The turret is turned by a worm beside a bronze wheel. I need the housing that holds the worm's two bearings and its grease. It hangs under the turret's base plate.

Datum: the middle of the worm, x along it, y away from the wheel, z up. The wheel's axis is vertical at y = −92.8; it is 24 mm thick, centred on z = 0, and 80 mm in radius over its teeth. The worm is 41.1 mm across its thread. Its 7004 bearings (20 × 42 × 12) stand from x = ±66 to ±78.

At −x a motor flange with a 42 mm pilot takes four M5 screws, 52 × 52 mm apart. At +x a cap with a like pilot takes six M5 on a 54 mm circle. Both faces are at x = ±81. The base plate's underside is at z = 41, with 6.6 mm holes at x ±73.5, y ±13, and 6 mm dowel holes at x ±50, y = 29. The turret's bearing, 82.5 mm in radius about the wheel's axis, hangs from that plate down to z = 22, and the heads of its screws down to z = 17.

The worm pushes along its axis with up to 2.5 kN, either way. Eight a year.

The mesh depends on how far the bearings lie from the wheel, so both seats belong in one piece. I mill it from a 6061 block, 162 × 68 × 74 mm. A casting would need a pattern, and its bores would have to be machined anyway.

The top is open, as the base plate closes it. The side toward the wheel is cut away down to z = −14, which is 2 mm under the wheel. Below that lip a grease well goes on down to z = −23, about 2.4 mm from the worm's thread.

The end walls are 15 mm thick and hold the 42 mm seats. These are too far apart for one boring bar, so each is bored from its own end. The top face sets its height, and the two dowel holes its distance from the wheel.

Four M6 threads, 12 mm deep, hold the trough up. Two 6 mm dowels fix its place, so that the 2.5 kN thrust can't shift the mesh.

The part in CadQuery (millimetres):

```python
"""Worm trough."""

import cadquery as cq

LEAD_IN = 0.5
COARSE = {5: 0.8, 6: 1.0}
BEARINGS = {"7004": (20, 42, 12, 69)}  # bore, outside, width, grams
HULL_TOP = 355
BIG_FACE = 24
WORM_IN = 66
WORM_OUT = 81
WORM_SEAT = BEARINGS["7004"][1]
CAP_PCD = 54
MOTOR_HOLES = 26
TURRET_WHEEL_Z = 314
TROUGH_DOWELS = [(u, 29) for u in (-50, 50)]


def block(half, y0, y1, z0, z1, r):
    """A block with rounded upright edges."""
    return (
        cq.Workplane("XY", origin=(0, y0, z0))
        .box(2 * half, y1 - y0, z1 - z0, centered=(True, False, False))
        .edges("|Z")
        .fillet(r)
    )


def seat(places, d, depth):
    """A bore with a lead-in."""
    return places.cskHole(d, d + 2 * LEAD_IN, 90, depth)


def tap(places, m, depth):
    """A blind tapped hole, drilled three pitches deeper."""
    core = round(m - COARSE[m], 1)
    return places.cboreHole(core, m, depth, depth + 3 * COARSE[m])


def make_worm_trough():
    top, lip, floor = HULL_TOP - TURRET_WHEEL_Z, -BIG_FACE / 2 - 2, -23
    right = cq.Workplane(cq.Plane(origin=(WORM_OUT, 0, 0), xDir=(0, 1, 0), normal=(1, 0, 0)))
    left = cq.Workplane(cq.Plane(origin=(-WORM_OUT, 0, 0), xDir=(0, 1, 0), normal=(-1, 0, 0)))
    upper = cq.Workplane("XY", origin=(0, 0, top))

    # carries both bearings of the turret's worm, and holds its grease
    trough = (
        block(WORM_OUT, -33, 35, -33, top, 1)
        .cut(block(WORM_IN, -45, 23, lip, top, 8.5))
        .cut(block(WORM_IN, -23, 23, floor, lip, 8.5))
    )

    # too far apart for one boring bar: both are set from the top face and the dowel holes
    for side in (right, left):
        trough = seat(trough.copyWorkplane(side).pushPoints([(0, 0)]), WORM_SEAT, WORM_OUT - WORM_IN + 9)
    trough = tap(trough.copyWorkplane(right).polarArray(CAP_PCD / 2, 30, 360, 6), 5, 9.5)
    trough = tap(trough.copyWorkplane(left).rarray(2 * MOTOR_HOLES, 2 * MOTOR_HOLES, 2, 2), 5, 9.5)

    trough = tap(trough.copyWorkplane(upper).rarray(WORM_IN + WORM_OUT, 26, 2, 2), 6, 12)
    trough = seat(trough.copyWorkplane(upper).pushPoints(TROUGH_DOWELS), 6, 13)
    return trough


result = make_worm_trough()
```
